The four fingers of a toy gripper hang on a cross, and the cross sits on the square end of a push rod. When the rod draws back, the fingers close. What we need is the end piece that pulls the cross along with the rod, with up to 47 N if the gripper jams.

Datum is the front face of the cross. The rod's end is 5 mm square and stops 0.1 mm behind that face; it has a 1.8 mm pilot bore in its middle. The hole in the cross is 5.16 mm square. Round it the face is flat out to a groove of 11.4 mm diameter. Things the gripper holds will bump against this piece, and children will touch it, so nothing sharp may stand out in front. It must come off with a cross-head screwdriver. We make 50,000 grippers a year.

The rod stops 0.1 mm short, so a piece screwed to it clamps the cross and not the rod. The square hole measures 7.3 mm across its corners. A base of 9.6 mm covers them by more than 1 mm all round and stays inside the groove.

A 2.2 mm tapping screw goes through a 2.5 mm hole into the rod's pilot. Its head would be the sharp thing in front, so I sink it. The piece is a small cup with a 1.6 mm floor under the head and a rim 4.4 mm high, which stands 1 mm above the head. The outside slopes in toward the front, so held objects slide off it.

The 47 N passes from the cross through the floor to the screw head, a light load for ABS. The cup moulds in a plain two-part tool.

CAD program (build123d, mm):

```python
"""Claw nose."""

import math
from build123d import *

WALL = 1.6
CLEAR = 2.5


def outline(*points):
    """A polygon; a third number rounds that corner."""
    area = sum(a[0] * b[1] - b[0] * a[1] for a, b in zip(points, [*points[1:], points[0]]))
    with BuildSketch() as sketch:
        Polygon(*[point[:2] for point in (points if area > 0 else points[::-1])], align=None)
        for radius in {point[2] for point in points if len(point) > 2 and point[2]}:
            spots = [point[:2] for point in points if point[2:] == (radius,)]
            fillet([v for v in sketch.vertices() if any(math.dist((v.X, v.Y), spot) < 1e-4 for spot in spots)], radius)
    return sketch.sketch


def turned(*points):
    """A profile in (radius, z), revolved about z."""
    return revolve(Plane.XZ * outline(*points), Axis.Z, mode=Mode.PRIVATE)


with BuildPart() as nose:
    add(turned((CLEAR / 2, 0), (4.8, 0), (4.75, 2.8), (3.5, 4.4), (2.3, 4.4), (2.25, WALL), (CLEAR / 2, WALL)))

result = nose.part
```
